This housing tilts between a robot's forearm cheeks, 102 mm apart, and carries the turning tool flange. Tilt axis: y. Flange axis: z, pointing up, with the flange at the lower end. Origin where they cross.

- Drive side: reducer output 56 mm wide, face at y = 33, four M5 threads on 48 mm, reached only from −y. Reducer body 68 mm, beyond y = 36.
- Other side: trunnion, spigot 35 mm, face at y = −49, four M4 screws 21 mm from the axis, 16° above and below x on each side. Inside it a bevel pair; the input shaft's inner bearing, 13 × 4, starts at y = −21.5.
- Pinion sleeve: 17 mm, parallel to z at x = 0.4, y = −38, z = −76 to −21.5; bored 0.4 mm off centre, with a flat facing −x at z = −58; turned and locked from outside to set tooth play.
- Ring gear: 67.5 mm, z = −90 to −78. Bearing: 76 mm, z = −102 to −94, its cap on six M3 screws on 85 mm.
- A 20 mm cable enters from above, through a 45 mm sleeve.
- 56 N m tilting, 24 N m at the flange; greased, IP65.
- 600 a year.

Cable and gears compete for the middle, so the body is a fork: two ears with 44 mm between them for the cable, on a round foot of 92 mm for the ring gear. The shape is cast in sand in A356-T6, with a core for the passage, and milled from six sides.

Strength isn't critical. The drive ear keeps an 11 mm web, and four M5 screws at 24 mm radius share 56 N m as 580 N each. They are reached through 9 mm ways drilled from the other ear.

That ear holds the bevel gears in a 35 mm room, closed by a boss that seats the inner bearing and stands 7.6 mm into the gap. The sleeve's 17 mm bore crosses that room. Two M4 set screws start on one milled flat and bear on the sleeve, one each side of its axis: slacken one, tighten the other, and the play is set with the wrist complete.

The bearing's seat is only 3 mm deep, so the cap takes the rest and clamps the ring. Both gear rooms have a grease inlet and outlet.

The part in build123d (millimetres):

```python
"""Wrist body. J5 is the tilt axis, J6 the flange axis."""

import math
from functools import cache
from typing import NamedTuple
from build123d import *

PX, NX, PY, NY, PZ, NZ = (1, 0, 0), (-1, 0, 0), (0, 1, 0), (0, -1, 0), (0, 0, 1), (0, 0, -1)
STOCK = 3  # machining allowance on castings
DRAFT = 1.5  # degrees
BLEND = 4
SLOPE = math.tan(math.radians(DRAFT))
SEAT_GRIP = 0.01
LEAD_IN = 0.6  # chamfer at the mouth of each seat
DRILL_POINT = 140
PITCH = {2.5: 0.45, 3: 0.5, 4: 0.7, 5: 0.8, 6: 1, 8: 1.25, 10: 1.5, 12: 1.75}  # ISO 261, coarse
CLEAR = {3: 3.4, 4: 4.5, 5: 5.5, 6: 6.6, 8: 9, 10: 11, 12: 13.5, 16: 18}  # ISO 273, medium; only M16 is wider than its 17.5
UP = (Align.CENTER, Align.CENTER, Align.MIN)


def level(z):
    return Plane.XY.offset(z)


def side(y):
    """The plane at y, with sketch coordinates x and z."""
    return Plane.XZ.offset(-y)


def across(x):
    """The plane at x, with sketch coordinates y and z."""
    return Plane.YZ.offset(x)


def on(point, out, along=None):
    """A place at point whose z axis points along out."""
    out = Vector(out)
    return Plane(origin=point, z_dir=out, x_dir=along or (PY if abs(out.X) > 0.99 else Vector(PY).cross(out) if abs(out.Y) < 0.01 else PX)).location


def polar(r, degrees, centre=(0, 0)):
    return centre[0] + r * math.cos(math.radians(degrees)), centre[1] + r * math.sin(math.radians(degrees))


def circle_of(count, diameter, start=0.0, centre=(0, 0)):
    return [polar(diameter / 2, start + 360 * k / count, centre) for k in range(count)]


def at_x(x, spots):
    return [(x, u, v) for u, v in spots]


def at_y(y, spots):
    return [(u, y, v) for u, v in spots]


def at_z(z, spots):
    return [(u, v, z) for u, v in spots]


def rectangle(u0, u1, v0, v1, r=0):
    return [(u0, v0, r), (u1, v0, r), (u1, v1, r), (u0, v1, r)]


def bow(centre, r, start, end):
    """Corners whose radii join to one arc about centre."""
    count = math.ceil(abs(end - start) / 100)
    step = (end - start) / count
    return [(*polar(r / math.cos(math.radians(step / 2)), start + step * (k + 0.5), centre), r) for k in range(count)]


def wrap(before, centre, r, after, way=1):
    """Corners of the arc about centre that joins the tangents from two corners; way 1 is anticlockwise."""
    def touch(p, sense):
        return math.degrees(math.atan2(p[1] - centre[1], p[0] - centre[0]) + sense * math.acos(r / math.dist(p[:2], centre)))
    start = touch(before, way)
    return [before, *bow(centre, r, start, start + way * (way * (touch(after, -way) - start) % 360)), after]


def bends(corners):
    """For each corner (u, v, radius): the unit ways in and out, and its radius."""
    points = [Vector(c[0], c[1]) for c in corners]
    return [(p, (p - points[k - 1]).normalized(), (points[(k + 1) % len(points)] - p).normalized(), c[2] if len(c) > 2 else 0) for k, (p, c) in enumerate(zip(points, corners))]


def path(corners):
    """The closed run round the corners, as lines (a, b) and arcs (a, middle, b, radius; negative clockwise)."""
    marks = []
    for p, way_in, way_out, r in bends(corners):
        turn = math.atan2(way_in.cross(way_out).Z, way_in.dot(way_out))
        leg = r * math.tan(abs(turn) / 2)
        middle = p + (way_out - way_in).normalized() * r * (1 / math.cos(turn / 2) - 1) if leg > 1e-6 else None
        marks.append((p - way_in * leg, middle, p + way_out * leg, math.copysign(r, turn)))
    run = []
    for (a, middle, b, r), following in zip(marks, marks[1:] + marks[:1]):
        if middle is not None:
            run.append((a, middle, b, r))
        if (following[0] - b).length > 1e-5:
            run.append((b, following[0]))
    return run


def outline(corners):
    """A sketch face through corners (u, v) or (u, v, radius)."""
    return Face(Wire([Edge.make_line(*s) if len(s) == 2 else Edge.make_three_point_arc(*s[:3]) for s in path(corners)]))


def inset(corners, by):
    """The same outline, smaller all round."""
    hand = math.copysign(1, sum(a[0] * b[1] - b[0] * a[1] for a, b in zip(corners, corners[1:] + corners[:1])))
    moved = []
    for p, way_in, way_out, r in bends(corners):
        inward = Vector(-way_in.Y - way_out.Y, way_in.X + way_out.X) * (hand / (1 + way_in.dot(way_out)))
        q = p + inward * by
        moved.append((q.X, q.Y, max(r - by * hand * math.copysign(1, way_in.cross(way_out).Z), 0.5) if r else 0))
    return moved


def drafted(corners, plane, *stations, parting=0.0, hollow=False):
    """Sections for a ruled loft that narrows away from the parting (a hollow widens)."""
    return [plane(s) * outline(inset(corners, abs(s - parting) * SLOPE * (-1 if hollow else 1))) for s in stations]


def half_section(profile):
    """A profile of (radius, z) for a revolve about Z."""
    return Plane.XZ * outline(profile)


class Flat(NamedTuple):
    """A milled face about at; the cutter runs along its length."""
    name: str
    at: tuple
    out: tuple
    along: tuple
    length: float
    width: float
    stock: float = STOCK + 1

    def solids(self):
        return [Solid.make_box(self.length, self.width, self.stock, Plane((-self.length / 2, -self.width / 2, 0))).moved(on(self.at, self.out, self.along))]


class Bore(NamedTuple):
    """A round recess or spot face, from its floor up. cored: what is open already. A seat gets a lead-in."""
    name: str
    spots: list
    out: tuple
    d: float
    height: float
    cored: float = 0
    seat: bool = False

    def solids(self):
        r, h = self.d / 2, self.height
        mouth = [(r, h - LEAD_IN), (r + LEAD_IN, h)] if self.seat else [(r, h)]
        tool = Solid.revolve(half_section([(0, 0), (r, 0), *mouth, (0, h)]), 360, Axis.Z)
        return [tool.moved(on(p, self.out)) for p in self.spots]


class Slot(NamedTuple):
    """A straight groove, from its floor up; it runs from its round end about at, along, into the open."""
    name: str
    at: tuple
    out: tuple
    along: tuple
    length: float
    width: float
    height: float

    def solids(self):
        r = self.width / 2
        return [Solid.extrude(outline([(self.length, -r), (self.length, r), (-r, r, r), (-r, -r, r)]), (0, 0, self.height)).moved(on(self.at, self.out, self.along))]


class Drill(NamedTuple):
    """A drilled or reamed hole, from its mouth down."""
    name: str
    spots: list
    out: tuple
    d: float
    depth: float
    ream: bool = False
    flat: bool = False
    point: float = DRILL_POINT

    @property
    def pilot(self):
        return round(self.d - 0.2, 1) if self.ream else self.d

    @property
    def drilled(self):
        return self.depth + self.ream * (0.6 if self.flat else 1)

    def solids(self):
        r, pilot = self.d / 2, self.pilot / 2
        under = [(pilot, -self.depth), (pilot, -self.drilled)] if self.ream else []
        tool = Solid.revolve(half_section([(0, 0), (r, 0), (r, -self.depth), *under, (0, -self.drilled - (0 if self.flat else point_of(self.pilot, self.point)))]), 360, Axis.Z)
        return [tool.moved(on(p, self.out)) for p in self.spots]


class Lead(NamedTuple):
    """A lead-in at the mouth of a small hole."""
    name: str
    spots: list
    out: tuple
    d: float

    def solids(self):
        return [Solid.make_cone(self.d / 2, self.d / 2 + LEAD_IN, LEAD_IN, level(-LEAD_IN)).moved(on(p, self.out)) for p in self.spots]


class Tap(NamedTuple):
    """A tapped hole, from its mouth down; the drill goes three pitches further."""
    name: str
    spots: list
    out: tuple
    d: float
    depth: float
    fine: float = 0

    @property
    def pitch(self):
        return self.fine or PITCH[self.d]

    @property
    def core(self):
        return round(self.d - self.pitch + 0.01, 1)

    @property
    def drilled(self):
        return self.depth + 3 * self.pitch

    def solids(self):
        r, core = self.d / 2, self.core / 2
        profile = [(0, 0), (r, 0), (r, -self.depth), (core, -self.depth), (core, -self.drilled), (0, -self.drilled - point_of(self.core))]
        tool = Solid.revolve(half_section(profile), 360, Axis.Z)
        return [tool.moved(on(p, self.out)) for p in self.spots]


def point_of(d, angle=DRILL_POINT):
    return d / 2 / math.tan(math.radians(angle / 2))


def machine(features):
    """Takes the features from the part being built."""
    if features:
        add([solid for feature in features for solid in feature.solids()], mode=Mode.SUBTRACT)


def rod(point, out, d, length, mode=Mode.ADD):
    """A cylinder from point along out, in the part being built."""
    with Locations(on(point, out)):
        Cylinder(d / 2, length, align=UP, mode=mode)


J5_BODY = 68
J5_OUTPUT = 56
J5_OUTPUT_Y = 33
J5_OUTPUT_HOLES = circle_of(4, 48, 45)
J6_MODULE = 0.8
J6_PINION_TEETH = 12
J6_RING_TEETH = 83
J6_OFFSET = J6_MODULE * (J6_PINION_TEETH + J6_RING_TEETH) / 2
J6_BEARING = (60, 76, 8)
J6_BEARING_Z = -102
J6_RING_Z, J6_PINION_Z = (-90, -78), (-91, -77)
PILOT_BEARING = (5, 13, 4)
PASSAGE = 45  # for the torch cable, through J6
GAUGE_PIN, GAUGE_DEPTH = 3, 6


def mark(at, out):
    """Each axis has a hole in both of its links; a gauge with two pins enters them at the mastering pose only"""
    return Drill("mastering hole", [at], out, GAUGE_PIN, GAUGE_DEPTH, point=118)


EAR_R, EAR_IN, EAR_OUT = 43, 22, 49
WRIST_R, WRIST_TOP, WRIST_BOTTOM = 46, -44, -97
EAR = wrap((38, -66), (0, 0), EAR_R, (-38, -66))
BEVEL_ROOM, BEVEL_FLOOR = 35, -21.5
PILOT_BOSS = [(0, -EAR_IN - 2), (25.5, -EAR_IN - 2), (21.5, -18, 4), (11, -16.8, 3), (9, -14.8, 3), (0, -14.4)]  # closes the bevel room, and holds the inner bearing of the J6 input shaft
TRUNNION_SCREWS = [polar(21, a + s * 16) for a in (0, 180) for s in (-1, 1)]
CAP_SCREWS = circle_of(6, 85)
SLEEVE_D, SLEEVE_Z, SLEEVE_THROW, SLEEVE_MOUTH = 17, (-76, -21.5), 0.4, 41.5
SLEEVE_AXIS = (SLEEVE_THROW, -J6_OFFSET)
SLEEVE_SET_X, SLEEVE_SET_Z, SLEEVE_LEVER = -13, -58, 6.75
SLEEVE_SCREWS = [(s * SLEEVE_LEVER - J6_OFFSET, SLEEVE_SET_Z) for s in (-1, 1)]
SLEEVE_SET_FLAT = (22, 10, 28)  # length, width and depth; both threads start square on its floor
PINION_ROOM = 14.5
J6_PORT_Z = J6_RING_Z[1] - 3  # above the holes of the cap's screws
J6_PORTS = [((0, WRIST_R - 2, J6_PORT_Z), PY), ((2 - WRIST_R, 0, J6_PORT_Z), NX)]  # grease in and out, at the ring gear
BEVEL_PORTS = [((s * (EAR_R - 2), -30, 0), (s, 0, 0)) for s in (-1, 1)]  # likewise, at the bevel gears
J5_HEAD_Y = 26
COLLAR_D, COLLAR_Z = 50, -74  # of the guard sleeve
WRIST_CUTS = [
    *(Flat("ear face", (0, s * EAR_OUT, -26), (0, s, 0), PZ, 156, 96, STOCK + 3) for s in (-1, 1)),
    Bore("room for the bevel gears", [(0, BEVEL_FLOOR, 0)], NY, BEVEL_ROOM, EAR_OUT + BEVEL_FLOOR, seat=True),
    Tap("trunnion", at_y(-EAR_OUT, TRUNNION_SCREWS), NY, 4, 11.5),
    Drill("seat of the inner bearing", [(0, BEVEL_FLOOR, 0)], NY, PILOT_BEARING[1] - SEAT_GRIP, PILOT_BEARING[2], ream=True, flat=True),
    Lead("seat of the inner bearing", [(0, BEVEL_FLOOR, 0)], NY, PILOT_BEARING[1]),
    Drill("ways for the J5 output screws", at_y(-EAR_OUT, J5_OUTPUT_HOLES), NY, 9, EAR_OUT + J5_HEAD_Y, flat=True),
    Bore("room for the J5 reducer", [(0, J5_OUTPUT_Y + 2, 0)], PY, J5_BODY + 3, EAR_OUT - J5_OUTPUT_Y - 2),
    Bore("seat on the J5 output", [(0, J5_OUTPUT_Y, 0)], PY, J5_OUTPUT, 2, seat=True),
    Drill("J5 output screws", at_y(J5_OUTPUT_Y, J5_OUTPUT_HOLES), PY, CLEAR[5], 9),
    Bore("bottom face", [(0, 0, WRIST_BOTTOM)], NZ, 112, STOCK + 2, cored=38),
    Bore("seat of the J6 bearing", [(0, 0, J6_BEARING_Z + J6_BEARING[2])], NZ, J6_BEARING[1], J6_BEARING_Z + J6_BEARING[2] - WRIST_BOTTOM, cored=38, seat=True),
    Bore("room for the ring gear", [(0, 0, J6_RING_Z[1] + 1)], NZ, 71, 17, cored=38),
    Bore("room for the sleeve's collar", [(0, 0, COLLAR_Z)], NZ, COLLAR_D, COLLAR_Z - J6_RING_Z[1] - 1, cored=38),
    Bore("seat of the guard sleeve", [(0, 0, WRIST_TOP + 2)], NZ, PASSAGE, WRIST_TOP + 2 - COLLAR_Z, cored=38, seat=True),
    Bore("mouth of the sleeve's bore", [(*SLEEVE_AXIS, SLEEVE_MOUTH)], PZ, SLEEVE_D + 3, 3),
    Drill("bore of the sleeve", [(*SLEEVE_AXIS, SLEEVE_MOUTH)], PZ, SLEEVE_D, SLEEVE_MOUTH - SLEEVE_Z[0] - 0.6, ream=True, flat=True),
    Lead("bore of the sleeve", [(*SLEEVE_AXIS, SLEEVE_MOUTH)], PZ, SLEEVE_D),
    Drill("room for the pinion", [(0, -J6_OFFSET, SLEEVE_MOUTH)], PZ, PINION_ROOM, SLEEVE_MOUTH - J6_PINION_Z[0] + 1, flat=True),
    Slot("flat for the set screws", (SLEEVE_SET_X, *SLEEVE_SCREWS[1]), NX, NY, *SLEEVE_SET_FLAT),
    Tap("set screws of the sleeve", at_x(SLEEVE_SET_X, SLEEVE_SCREWS), NX, 4, 16.5),
    *(cut for at, out in J6_PORTS + BEVEL_PORTS for cut in (Bore("seat of the grease screw", [at], out, 10, 3), Tap("grease screw", [at], out, 5, 10.5))),
    *(Drill("grease way", [at], out, 4, EAR_R - BEVEL_ROOM / 2) for at, out in BEVEL_PORTS),
    Tap("bearing cap", at_z(WRIST_BOTTOM, CAP_SCREWS), NZ, 3, 8),
]
WRIST_HOLES = [mark((EAR_R + 0.5, -43, 0), PX), mark((0, WRIST_R + 0.5, -92), PY)]


@cache
def wrist_envelope():
    """Parted across x."""
    wide, bottom = EAR_OUT + STOCK, WRIST_BOTTOM - STOCK
    with BuildPart() as part:
        extrude(side(wide + 1) * outline(EAR), 2 * wide + 2, dir=NY)
        extrude(level(-70) * outline([(-50, -wide), (0, -wide - 1), (50, -wide), (50, wide), (0, wide + 1), (-50, wide)]), 120, dir=PZ, mode=Mode.INTERSECT)
        gap = [(-EAR_IN, WRIST_TOP - 3, 8), (EAR_IN, WRIST_TOP - 3, 8), (EAR_IN, 28), (EAR_IN + 8, 50), (-EAR_IN - 8, 50), (-EAR_IN, 28)]
        loft(drafted(gap, across, -50, 0, 50, hollow=True), ruled=True, mode=Mode.SUBTRACT)
        revolve(half_section([(0, -70), (WRIST_R - 3, -70), (WRIST_R + 1, -52, 40), (70, -22), (70, 50), (0, 50)]), Axis.Z, mode=Mode.INTERSECT)
        revolve(half_section([(0, bottom - 1), (WRIST_R, bottom - 1), (WRIST_R, WRIST_TOP - 10, 16), (30, WRIST_TOP - 4.5), (0, WRIST_TOP - 4.5)]), Axis.Z)
        fillet(part.edges(Select.NEW), BLEND)
        loft(drafted(rectangle(-wide + 0.1, -30, bottom - 0.5, -36, 0), across, -13, 0, 13), ruled=True)  # boss round the pinion shaft
        revolve(outline(PILOT_BOSS), Axis.Y)
        extrude(side(60) * outline([(-50, bottom + 0.5), (0, bottom - 0.5), (50, bottom + 0.5), (50, bottom - 5), (-50, bottom - 5)]), 120, dir=NY, mode=Mode.SUBTRACT)
    return part.part


@cache
def wrist_core():
    with BuildPart() as part:
        rod((0, 0, WRIST_BOTTOM - 28), PZ, PASSAGE - 2 * STOCK, 100)
    return part.part


with BuildPart() as part:
    add(wrist_envelope())
    add(wrist_core(), mode=Mode.SUBTRACT)
    machine(WRIST_CUTS + WRIST_HOLES)

result = part.part
```
